Twelve small wheels guide the rubber tracks of a 780 kg robot: at the nose, and under the upper run. Each needs a tyre on its rim.

- Rim: aluminium, 90 mm across and 48 wide, its inner face 52 mm from the track's middle. Both its outer edges have a 1 mm chamfer.
- The track's inner face runs 55 mm from the wheel's axis.
- The track's guide teeth reach out to 50 mm from its middle and rub past the wheel's side when the robot turns.
- Load: the track bends by 33° round the nose wheels and presses each of their tyres with up to 2.2 kN, in reverse at peak torque. The others carry less.
- Speed: 1.23 m/s.
- Grit and water get between track and wheel.

The tyre must not creep round or walk off the rim. 720 a year.

Rim and track leave a ring 10 mm thick: 90 mm inside, 110 outside and 48 wide. What remains is the rubber, its hold on the rim and the edges.

I choose natural rubber, which resists tearing when grit is pressed into it. The track wraps 32 mm of the nose tyre, and 42 mm of its width is flat, so the pressure is 2,200 / (42 × 32) = 1.6 MPa, which a solid tyre carries.

The tyre is pressed and cured in a two-part mould; 720 a year pay for one. It is then bonded to the rim over the 46 mm between the rim's chamfers. The bond stops creep and sideways walk, so the rim needs no lips and the tyre no groove.

Both outer edges have a 3 mm radius. The guide teeth pass 2 mm from the tyre's side, and a sharp rubber corner there would be caught and torn. The section is the same from either side, so the tyre can't be fitted the wrong way round.

The model, in build123d:

```python
"""Small tyre."""

from build123d import *

WHEEL_D = {"Large": 180, "Road": 148, "Small": 110}
WHEEL_FROM = 52
WHEEL_TO = 100
TYRE = 10


def facet(points):
    return Face(Wire.make_polygon([Vector(p) for p in points]))


def section(points):
    """Half the section of a turned piece, as a face to revolve about z. Points: (diameter, z) or (diameter, z, chamfer)."""
    plain, corners = [Vector(p[0] / 2, 0, p[1]) for p in points], []
    for i, p in enumerate(points):
        ends = (plain[i - 1], plain[(i + 1) % len(points)]) if len(p) > 2 else ()
        corners += [plain[i] + (end - plain[i]).normalized() * p[2] for end in ends] or [plain[i]]
    return facet(corners)


size = "Small"

outside = WHEEL_D[size]
with BuildPart() as part:
    revolve(section([(outside - 2 * TYRE, WHEEL_FROM), (outside, WHEEL_FROM), (outside, WHEEL_TO), (outside - 2 * TYRE, WHEEL_TO)]))
    fillet([e for e in part.edges().filter_by(GeomType.CIRCLE) if e.radius > outside / 2 - 1], 3)

result = part.part
```
